Please design the inner half of a toothed drive wheel for a small car that runs on its tooth tips.

It sits on a plastic motor shaft 5.4 mm in diameter with two flats 3.7 mm apart, and it carries the wheel's torque. The shaft ends 18.4 mm from the car's middle. The outer half lies against that end, and two 2.3 mm tapping screws join the halves on a 19 mm circle, entering from outside. A swinging arm passes inboard, up to 14.6 mm from the car's middle.

The wheel meshes at 26 mm centres with a 20-tooth wheel of module 1 and 20 degree pressure angle, whose tips reach 11 mm from its centre. The mesh also stops the arm, so the teeth get pushed together until the flanks touch. Stall torque is 40 N mm. A hand on the car can put 21 N on the wheel. Dry indoor use, 40,000 a year.

Centres of 26 mm and a 20-tooth partner at module 1 leave 32 teeth, 34 mm over the tips. Laser-cut plywood gives the teeth and the shaped bore in one pass, and a tapping screw cuts its own thread in it.

At 2.5 mm thick the disc ends flush with the shaft and stays 1.3 mm clear of the arm.

The bore copies the shaft with 0.2 mm of play: 5.6 mm round, 3.9 across the flats. The flats take the torque; the two screws bring in the outer half's share. The two pilot holes are 1.8 mm, small enough for the 2.3 mm screws to bite.

Because the mesh is pushed shut, I cut the roots 1.5 mm below the pitch circle. At 26 mm centres the other wheel's tips then clear them by 0.5 mm, and the flanks touch first. Each tooth is thinned by 0.05 mm for backlash.

CAD program (build123d, mm):

```python
"""Large inner disc. z = 0 is its face toward the arm, 15.9 mm from the car's middle; z runs outward along the shaft."""

import math
from build123d import *

PLY = 2.5
PILOT = 1.8  # in both discs of a wheel: one sheet alone is too thin for a screw's thread
MODULE = 1
LARGE_TEETH = 32
WHEEL_BACKLASH = 0.05  # off each wheel's teeth
WHEEL_DEDENDUM = 1.5  # in modules. The mesh is the arm's stop: the car's weight closes it with 0.3 N, flank on flank, and the tips stay 0.35 off the roots
LARGE_SCREW_CIRCLE = 19
FLAT_PLAY = 0.2  # of the inner disc on the shaft
SHAFT_D = 5.4
SHAFT_FLATS = 3.7


def polar(r, degrees):
    return r * math.cos(math.radians(degrees)), r * math.sin(math.radians(degrees))


def gear_outline(module, teeth, backlash, shift=0, dedendum=1.25):
    """A gear with rounded tips, and a tooth on +x."""
    pressure = math.radians(20)
    pitch = module * teeth / 2
    base, root, tip = pitch * math.cos(pressure), pitch + module * (shift - dedendum), pitch + module * (shift + 1)
    start, end = max(base, root), tip - 0.12 * module

    def half(r):
        roll = math.acos(min(base / r, 1))
        thick = module * (math.pi / 2 + 2 * shift * math.tan(pressure)) - backlash
        return math.degrees(thick / (2 * pitch) + math.tan(pressure) - pressure - math.tan(roll) + roll)

    step, flank = 360 / teeth, (start, (start + end) / 2, end)  # a flank is the arc through three points of its involute
    with BuildSketch() as gear:
        with BuildLine():
            for a in (k * step for k in range(teeth)):
                for side in (-1, 1):
                    ThreePointArc(*[polar(r, a + side * half(r)) for r in flank])
                    if start > root:
                        Line(polar(root, a + side * half(start)), polar(start, a + side * half(start)))
                ThreePointArc(polar(end, a - half(end)), polar(tip, a), polar(end, a + half(end)))
                ThreePointArc(polar(root, a + half(start)), polar(root, a + step / 2), polar(root, a + step - half(start)))
        make_face()
    return gear.sketch


def two_flats(d, flats):
    with BuildSketch() as section:
        Circle(d / 2)
        Rectangle(d + 1, flats, mode=Mode.INTERSECT)
    return section.sketch


teeth = LARGE_TEETH
screw_circle = LARGE_SCREW_CIRCLE
centre = SHAFT_D + FLAT_PLAY
flats = SHAFT_FLATS + FLAT_PLAY

with BuildPart() as disc:
    extrude(gear_outline(MODULE, teeth, WHEEL_BACKLASH, dedendum=WHEEL_DEDENDUM), amount=PLY)
    with PolarLocations(screw_circle / 2, 2):
        Hole(PILOT / 2)
    if flats:
        extrude(two_flats(centre, flats), amount=PLY, mode=Mode.SUBTRACT)
    else:
        Hole(centre / 2)

result = disc.part
```
